The right coarse focus knob of a microscope needs a hub that ties it to a drive tube and supports two other shafts. Positions in mm, outward from the stand's middle:

- Fixed brass sleeve: 14 bore, ends at 68; the hub turns in it.
- Pinion shaft: 7.95, ends at 67.5, needs support.
- Drive tube: 5.77, ends at 84; flat from 76 on, 2.5 off the axis.
- Fine shaft: 2.97, inside the tube, needs a bearing. Its knob starts at 96.5, behind a spring washer, 3.2 × 7, working at 0.7.
- Coarse knob: seats at 73; three M3 screws at radius 21, end wall with a 9 hole, key hole at 80 midway between two screws.
- Stop ring: ends at 67.6. Its 3 mm pin, at radius 16.5, reaches 70 and may swing 105° against the hub. A spring leg of 0.6 wire hooks in at radius 21.

A forced knob passes 1.1 N m, to the tube or the pin. Build 1,000 a year.

Everything here turns about one axis, so one turned piece carries all the fits. Brass C360 lets the steel shafts run in it directly.

A 13.97 mm journal turns in the sleeve. Inside it, an 8 mm bore supports the pinion shaft. Next comes 5.8 mm for the drive tube, and then a 7 mm nose whose 3 mm bore bears the fine shaft over 10.8 mm. The nose reaches into the hole in the knob's end wall and stops at 95.8, which leaves the spring washer its 0.7 mm.

An M4 set screw presses on the tube's flat, within reach of the key hole. The flat is 1.4 mm wide each side of its middle, but the screw's flat point reaches only 1.25 mm, so 1.1 N m loads the point's edge with 1,100 / 1.25 = 880 N.

The 50 mm flange, 4.9 mm thick, takes the knob's screws and the spring's leg. A curved slot in its inner face, 3.2 mm wide and 2.2 mm deep, gives the pin its 105°. At the slot's end the pin presses with 1,100 / 16.5 = 67 N, or 67 / (3 × 1.9) = 12 MPa.

The part in CadQuery (millimetres):

```python
"""Knob hub."""

import math

import cadquery as cq

KNOB_AT = 73
DIAL_AT = 96.5
KNOB_BOLT_R = 21
HUB_SCREW = 80
LIMIT_R = 16.5
LIMIT_SWING = 105
LEG_R = 0.9
START = 58
FLANGE_AT = 68.1
TOP = DIAL_AT - 0.7
EDGE = 0.3


def polar(r, angle):
    a = math.radians(angle)
    return (r * math.cos(a), r * math.sin(a))


def stop_slot(z, start, sweep, r, width=3.2, depth=2.2):
    a, b = start + 0.3, start + sweep - 0.3
    mid = (a + b) / 2
    inner, outer = r - width / 2, r + width / 2
    return (
        cq.Workplane("XY", origin=(0, 0, z))
        .moveTo(*polar(outer, a))
        .threePointArc(polar(outer, mid), polar(outer, b))
        .tangentArcPoint(polar(inner, b), relative=False)
        .threePointArc(polar(inner, mid), polar(inner, a))
        .tangentArcPoint(polar(outer, a), relative=False)
        .close()
        .extrude(depth)
    )


# The turned body, with its outside corners broken
body = (
    cq.Workplane("XZ")
    .polyline([
        (3 / 2, START),
        (13.97 / 2 - EDGE, START),
        (13.97 / 2, START + EDGE),
        (13.97 / 2, FLANGE_AT),
        (50 / 2 - EDGE, FLANGE_AT),
        (50 / 2, FLANGE_AT + EDGE),
        (50 / 2, KNOB_AT - EDGE),
        (50 / 2 - EDGE, KNOB_AT),
        (16 / 2, KNOB_AT),
        (16 / 2, 86 - EDGE),
        (16 / 2 - EDGE, 86),
        (7 / 2, 86),
        (7 / 2, TOP - EDGE),
        (7 / 2 - EDGE, TOP),
        (3 / 2 + EDGE, TOP),
        (3 / 2, TOP - EDGE),
    ])
    .close()
    .revolve(360, (0, 0, 0), (0, 1, 0))
)

# Counterbored hole from below
bore = cq.Workplane("XY", origin=(0, 0, START)).circle(5.8 / 2).extrude(27)
head = cq.Workplane("XY", origin=(0, 0, START)).circle(8 / 2).extrude(10.5)

# Knob bolts, hub screw and spring leg
knob_bolts = (
    cq.Workplane("XY", origin=(0, 0, KNOB_AT))
    .polarArray(KNOB_BOLT_R, 60, 360, 3)
    .circle(3 / 2)
    .extrude(-5)
)
hub_screw = cq.Workplane("YZ", origin=(8, 0, HUB_SCREW)).circle(4 / 2).extrude(-6)
leg = cq.Workplane("XY", origin=(KNOB_BOLT_R, -LEG_R, KNOB_AT)).circle(1 / 2).extrude(-5)

result = (
    body.cut(bore)
    .cut(head)
    .cut(knob_bolts)
    .cut(hub_screw)
    .cut(leg)
    .cut(stop_slot(FLANGE_AT, 180, LIMIT_SWING, LIMIT_R))
)
```
